Needed: four a year of the beam that bridges a sand-drawing gantry. A head rides along it, pulled by a toothed belt. Heights are from the underside, lengths from the middle.

- Carriages 2,000 mm apart carry it, by M4 screws from below at ±865 and ±950, 26 mm either side of centre.
- More M4 screws on the same two lines at -778, -415 and 445 hold hanging parts.
- Guide rail: 15 mm wide, 1,830 long, seated at 16, M4 screws every 60 mm.
- End blocks stand 1,970 apart. Each has M5 screws at ±21, height 7, and 5 mm dowels at ±22.5, height 51.5.
- The 25 mm belt runs at the top, up to 55.6, and returns between 4 and 8.
- Sensors and brackets clamp anywhere along both sides.
- Grease nipples pass at height 30, on the right (-Y) as one looks toward the plus end, and must be reachable at 780.
- The 2.8 kg head may bend it by 0.3 mm at most.

A belt channel, a rail seat and slots along the full length call for an extrusion, and four a year cannot pay for a die. So this is the 60 x 57 mm body of a catalogue belt axis in 6063, sawn to 1,970 mm and drilled.

Its second moment is about 360,000 mm⁴, so the head's 27.5 N bends it 0.18 mm over 2,000 mm.

The belt returns through a closed channel, 30 mm wide, from 3 to 9 mm up. The 7 mm web above it takes the rail's M4 threads. The rail lies against the edge of a 1 mm ledge, which keeps it straight; the seat is 0.5 mm wider than the rail.

The end screws and dowels use ports that are already in the section. The M4 threads from below are 10 mm deep, in the solid foot beside the channel. A 5 mm hole in the side slot at 780 reaches the nipples.

CAD program (CadQuery, mm):

```python
"""Y profile."""

import cadquery as cq

PITCH = {3: 0.5, 4: 0.7, 5: 0.8, 6: 1, 8: 1.25}
TAP_DRILL = {3: 2.5, 4: 3.3, 5: 4.2, 6: 5, 8: 6.8}
RAIL_Y = 1000
Y_PROFILE_L = 1970
AXIS_W, AXIS_H, TOP_SLOT = 60, 57, 32  # the body profile of a catalogue belt axis, sawn from mill lengths
NUT_SLOT_Z = 30
SENSOR_Z = 43.6
SLOT_MOUTH = 5.3
SLOT_LIP = 1.8
SLOT_DEPTH = 7.8
CHANNEL_TOP, WEB_TOP = 9, 16  # return channel and rail seat
LEDGE_TOP, LEDGE_Y, GUTTER_Z, RAIL_PLAY = 17, 17, 14, 0.5  # the rail lies against the edge of one ledge
SCREW_PORT, DOWEL_PORT = (21, 7), (22.5, 51.5)
PORT_THREAD, DOWEL_D, DOWEL_L = 18, 5, 20
SOLE_Y, SOLE_THREAD = 26, 10  # M4 from below
RAIL_W = 15
RAIL_PITCH = 60
GREASE_X = 780
GREASE_D = 5
BUFFER_L = 70
BELT_W = 25
ADAPTER_HOLE_YS = (50, 135)
UPRIGHT_YS = (-415, 445)
JUNCTION_Y = -778
BOTH = (-1, 1)


def both_sides(point):
    return [(side * point[0], point[1]) for side in BOTH]


ADAPTER_SOLE_XS = [end * (RAIL_Y - y) for end in BOTH for y in ADAPTER_HOLE_YS]
SOLE_XS = [*ADAPTER_SOLE_XS, *UPRIGHT_YS, JUNCTION_Y]


def axis_section():
    side, lip, floor, mouth = AXIS_W / 2, AXIS_W / 2 - SLOT_LIP, AXIS_W / 2 - SLOT_DEPTH, SLOT_MOUTH / 2
    nut_slot = [(side, NUT_SLOT_Z - mouth), (lip, NUT_SLOT_Z - mouth), (lip, NUT_SLOT_Z - 5.5), (floor, NUT_SLOT_Z - 5.5),
                (floor, NUT_SLOT_Z + 5.5), (lip, NUT_SLOT_Z + 5.5), (lip, NUT_SLOT_Z + mouth), (side, NUT_SLOT_Z + mouth)]
    sensor_slot = [(side, SENSOR_Z - mouth), (lip, SENSOR_Z - mouth), (lip, 37.5), (floor, 37.5),
                   (floor, SENSOR_Z + mouth), (side, SENSOR_Z + mouth)]
    crown = [(side, 49), (25.5, AXIS_H), (21.8, AXIS_H), (21, AXIS_H - 0.8), (20.2, AXIS_H), (TOP_SLOT / 2, AXIS_H)]
    chamber = [(TOP_SLOT / 2, 53), (18.5, 51), (18.5, 48), (floor - 1.8, 46), (floor - 1.8, 22), (27, 22),
               (27, GUTTER_Z), (LEDGE_Y, GUTTER_Z), (LEDGE_Y, LEDGE_TOP)]
    half = [(side - 1, 0), (side, 1), *nut_slot, *sensor_slot, *crown, *chamber]
    rail_edge = RAIL_W / 2 + RAIL_PLAY
    rail_seat = [(rail_edge, LEDGE_TOP), (rail_edge, WEB_TOP), (-RAIL_W / 2, WEB_TOP), (-RAIL_W / 2, LEDGE_TOP)]
    return (
        cq.Workplane("YZ")
        .polyline(half + rail_seat + [(-y, z) for y, z in reversed(half)])
        .close()
        .moveTo(0, (3 + CHANNEL_TOP) / 2)
        .rect(BELT_W + 5, CHANNEL_TOP - 3)
        .pushPoints(both_sides(SCREW_PORT) + both_sides(DOWEL_PORT))
        .circle(TAP_DRILL[5] / 2)
    )


length = Y_PROFILE_L

profile = axis_section().extrude(length / 2, both=True)

for end in BOTH:
    end_plane = cq.Workplane("YZ", origin=(end * length / 2, 0, 0))
    profile = profile.cut(
        end_plane.pushPoints(both_sides(SCREW_PORT)).circle(5 / 2).extrude(-end * PORT_THREAD)
    ).cut(
        end_plane.pushPoints(both_sides(DOWEL_PORT)).circle(DOWEL_D / 2).extrude(-end * (DOWEL_L / 2 + 1))
    )

rail_length = length - 2 * BUFFER_L
rail_screws = (
    cq.Workplane("XY", origin=(0, 0, CHANNEL_TOP))
    .rarray(RAIL_PITCH, 1, int((rail_length - 20) // RAIL_PITCH) + 1, 1)
    .circle(4 / 2)
    .extrude(WEB_TOP - CHANNEL_TOP)
)
profile = profile.cut(rail_screws)

sole_holes = cq.Workplane("XY").pushPoints([(x, side * SOLE_Y) for x in SOLE_XS for side in BOTH])
profile = profile.cut(sole_holes.circle(TAP_DRILL[4] / 2).extrude(SOLE_THREAD + 2 * PITCH[4]))
profile = profile.cut(sole_holes.circle(4 / 2).extrude(SOLE_THREAD))

grease_hole = (
    cq.Workplane("XZ", origin=(GREASE_X, SLOT_DEPTH - AXIS_W / 2, NUT_SLOT_Z))
    .circle(GREASE_D / 2)
    .extrude(-2 * SLOT_LIP)
)
profile = profile.cut(grease_hole)

result = profile
```
